An anchor's shank, 14 mm thick with a 10.5 mm hole, hangs on this removable cross pin between the two legs of a fork, whose inner faces lie 8 mm either side of the centre line. From that line, the far leg has a 9.6 mm hole that bears from 8.5 to 12.1 mm and opens in a 90 degree countersink, 12 mm wide at 13.3 mm; the near leg has a 118 degree cone that starts 9.6 mm wide at 8.2 mm and leads into an M8 x 1 thread, open to the outside at 14 mm, the crown of the fork's round 28 mm barrel. The pull is 6.13 kN in salt water, the legs must be neither drawn together nor allowed to spread, the owner removes the pin with a hex key, nothing may catch on a roller, and 20,000 are needed a year.

Bending decides the section. With supports 22 mm apart, a solid 9.5 mm pin sees 6130 x 22 / 4 / 84 mm³ = 401 MPa. Annealed 316 would yield, so I use cold-drawn wire of class A4-80, with a yield of 600 MPa.

The pin enters through the far leg. Its conical shoulder seats in the near leg's cone and takes the tightening, so the legs are not squeezed. Nothing in the pin's shape stops its short thread from working loose under a moving anchor, so I have it tightened to 5 N m, with removable thread locker on the thread. The owner puts on fresh locker each time the pin goes back in. The countersunk head, 11 mm wide, stops 0.2 mm short of its seat: it holds the legs if they try to spread, but never pulls them in. Its face lies 13.5 mm from the centre line, and its rounded rim stands at most 0.5 mm out of the barrel.

The M8 x 1 end is 3.8 mm long and finishes 14 mm from the centre line, level with the crown of the leg. A 6.7 mm relief with 0.4 mm radii separates it from the shoulder.

The head is cold formed with a 5 mm socket. The end is turned and threaded, and a 3 mm socket is broached in it, so a key fits from either side.

The model, in FreeCAD:

```python
"""Anchor pin, along Z: the face of its head is at z = 0, the fork's centre line at z = -13.5, and the threaded end points to -Z.

Sizes that end in _Y are measured from the centre line, positive towards the far leg.
"""

import FreeCAD as App
import Part
from FreeCAD import Vector
from math import cos, pi, radians, sin, tan

BARREL_D = 28
PIN_HOLE_D = 9.6
PIN_RECESS_D, PIN_RECESS_Y = 12, 13.3  # countersink in the far leg
PIN_SEAT_Y, PIN_SEAT_ANGLE = -8.2, 118  # cone in the near leg, which leads the pin in and takes its shoulder
ANCHOR_PIN_D = PIN_HOLE_D - 0.1
ANCHOR_THREAD_D = 8  # M8 x 1, tightened on the pin's shoulder to 5 N m, with removable thread locker
ANCHOR_THREAD_L, ANCHOR_RELIEF_D, ANCHOR_RELIEF_R = 3.8, 6.7, 0.4
ANCHOR_HEAD_D, ANCHOR_RIM_H, ANCHOR_HEAD_R = 11, 0.5, 0.3  # countersunk 90 degrees
HEAD_PLAY = 0.2  # the head keeps the legs from spreading, and never draws them together
ANCHOR_HEAD_Y = PIN_RECESS_Y - (PIN_RECESS_D - ANCHOR_HEAD_D) / 2 + HEAD_PLAY + ANCHOR_RIM_H
ANCHOR_PIN_L = ANCHOR_HEAD_Y + BARREL_D / 2
PIN_KEY, PIN_SOCKET_DEPTH = 5, 3  # the head takes a 5 mm hex key, ISO 2936
TIP_KEY, TIP_SOCKET_DEPTH = 3, 2.5  # the anchor pin's end takes a 3 mm hex key, ISO 2936
TIP_PILOT_D, TIP_PILOT_DEPTH = 3.1, 3
END_CHAMFER = 0.4
SOCKET_MOUTH = 1.3  # lead-in of a socket, in key sizes


def hex_socket(key, depth):
    """The room of a hex socket with its lead-in, below z = 0."""
    mouth = SOCKET_MOUTH * key
    lead_in = mouth / 2 - 0.4 * key
    cone = Part.makeCone(0.4 * key, mouth / 2, lead_in, Vector(0, 0, -lead_in))
    corner_r = key / cos(pi / 6) / 2
    corners = [Vector(corner_r * cos(i * pi / 3), corner_r * sin(i * pi / 3), 0) for i in range(6)]
    hexagon = Part.Face(Part.makePolygon(corners + corners[:1]))
    return hexagon.extrude(Vector(0, 0, -depth)).fuse(cone).removeSplitter()


def anchor_pin_end():
    """The corners of the pin's threaded end: radius, and distance from the tip. The last two are its shoulder."""
    thread_r, relief_r = ANCHOR_THREAD_D / 2, ANCHOR_RELIEF_D / 2
    shoulder = [(r, BARREL_D / 2 + PIN_SEAT_Y - (PIN_HOLE_D / 2 - r) / tan(radians(PIN_SEAT_ANGLE / 2))) for r in (relief_r, ANCHOR_PIN_D / 2)]
    return [(thread_r - END_CHAMFER, 0), (thread_r, END_CHAMFER), (thread_r, ANCHOR_THREAD_L),
            (relief_r, ANCHOR_THREAD_L + thread_r - relief_r), *shoulder]


def corner_arc(before, corner, after, radius):
    """The arc that rounds a corner between two straight lines."""
    u = (before - corner).normalize()
    v = (after - corner).normalize()
    half = u.getAngle(v) / 2
    middle = (u + v).normalize() * (radius / sin(half) - radius)
    setback = radius / tan(half)
    return Part.Arc(corner + u * setback, corner + middle, corner + v * setback)


r, head_r, rim = ANCHOR_PIN_D / 2, ANCHOR_HEAD_D / 2, ANCHOR_RIM_H
end = [Vector(x, 0, z - ANCHOR_PIN_L) for x, z in anchor_pin_end()]
# both ends of the thread relief
lower_arc = corner_arc(end[2], end[3], end[4], ANCHOR_RELIEF_R)
upper_arc = corner_arc(end[3], end[4], end[5], ANCHOR_RELIEF_R)
lower = Part.makePolygon([Vector(0, 0, 0), Vector(0, 0, -ANCHOR_PIN_L), *end[:3], lower_arc.StartPoint])
relief = Part.makeLine(lower_arc.EndPoint, upper_arc.StartPoint)
upper = Part.makePolygon([upper_arc.EndPoint, end[5], Vector(r, 0, r - head_r - rim),
                          Vector(head_r, 0, -rim), Vector(head_r, 0, 0), Vector(0, 0, 0)])
profile = Part.Wire([*lower.Edges, lower_arc.toShape(), relief, upper_arc.toShape(), *upper.Edges])

pin = Part.Face(profile).revolve(Vector(0, 0, 0), Vector(0, 0, 1), 360)
head_edges = [e for e in pin.Edges if e.CenterOfMass.z > -1e-6]
pin = pin.makeFillet(ANCHOR_HEAD_R, head_edges)
pin = pin.cut(hex_socket(PIN_KEY, PIN_SOCKET_DEPTH))

tip_pilot = Part.makeCylinder(TIP_PILOT_D / 2, TIP_PILOT_DEPTH, Vector(0, 0, -ANCHOR_PIN_L))
tip_socket = hex_socket(TIP_KEY, TIP_SOCKET_DEPTH).mirror(Vector(0, 0, 0), Vector(0, 0, 1))
tip_socket = tip_socket.translated(Vector(0, 0, -ANCHOR_PIN_L))

result = pin.cut(tip_pilot).cut(tip_socket).removeSplitter()
Part.show(result)
```
